Service engineers reach into a laboratory imager through an opening of 132 x 178 mm in its painted, cast front, and need a cover that comes off by hand without tools. It lies flush in a seat of 157 x 203 mm, 5 mm deep with R8.5 corners, against a ledge that holds four 6 x 3 mm magnets, 55 mm to each side of the seat's centre and 95 mm above and below it, each 0.5 mm under the surface. A reed switch in the ledge, 95 mm below the centre, must sense that the cover is on; a finger notch beside the seat reaches 8 mm behind the cover's edge. Only its own weight and a hand wiping it with 70% ethanol load it; the maker builds 100 a year and can't pay for steel moulds.

Magnets alone hold this cover, so it can be peeled off from the finger notch. I cast it in polyurethane in a silicone mould and paint it to match the front. The magnet pockets and the rounded outer edge then come straight from the mould.

It measures 156 x 202 x 5 mm with R8 corners. That leaves 0.5 mm all round for uneven shrinkage and paint, and the face lies flush.

Four pockets, 6.2 mm across and 3 mm deep, face the magnets in the ledge. They leave 2 mm of skin in front; a 3 mm cover would show the magnets. The 0.5 mm between the pairs softens their pull. The force to take the cover off is still to be tested.

Two more pockets, 6 mm in from the middle of the top and bottom edges, hold magnets for the reed switch. One would do, but with two, and all six magnets facing the same way, the hatch works either way up.

The part in build123d (millimetres):

```python
"""Hatch."""

from build123d import *

HATCH_W = 156
HATCH_H = 202
HATCH_T = 5
HATCH_R = 8
LEDGE = 12
HATCH_MAGNETS = [(x, s * (HATCH_H - LEDGE) / 2) for s in (-1, 1) for x in (-55, 55)]
MAGNET_D = 6
MAGNET_H = 3
GLUE_PLAY = 0.2
HATCH_REEDS = [(0, s * (HATCH_H - LEDGE) / 2) for s in (-1, 1)]  # all magnets of the hatch face one way, so that it works either way up
FLIP = Rot(180, 0, 0)


def at(z, points):
    return [Pos(x, y, z) for x, y, *_ in points]


def bore(d, depth):
    """A flat-bottomed hole along -z."""
    return Solid.make_cylinder(d / 2, depth, Plane(FLIP))


def cut(tool, places):
    """Takes the tool out of the part that is being built, at each place."""
    add([place * tool for place in places], mode=Mode.SUBTRACT)


with BuildPart() as hatch:
    with BuildSketch():
        RectangleRounded(HATCH_W, HATCH_H, HATCH_R)
    extrude(amount=HATCH_T)
    fillet(hatch.faces().sort_by(Axis.Z)[-1].edges(), 1)
    cut(bore(MAGNET_D + GLUE_PLAY, MAGNET_H), at(MAGNET_H, HATCH_MAGNETS + HATCH_REEDS))

result = hatch.part
```
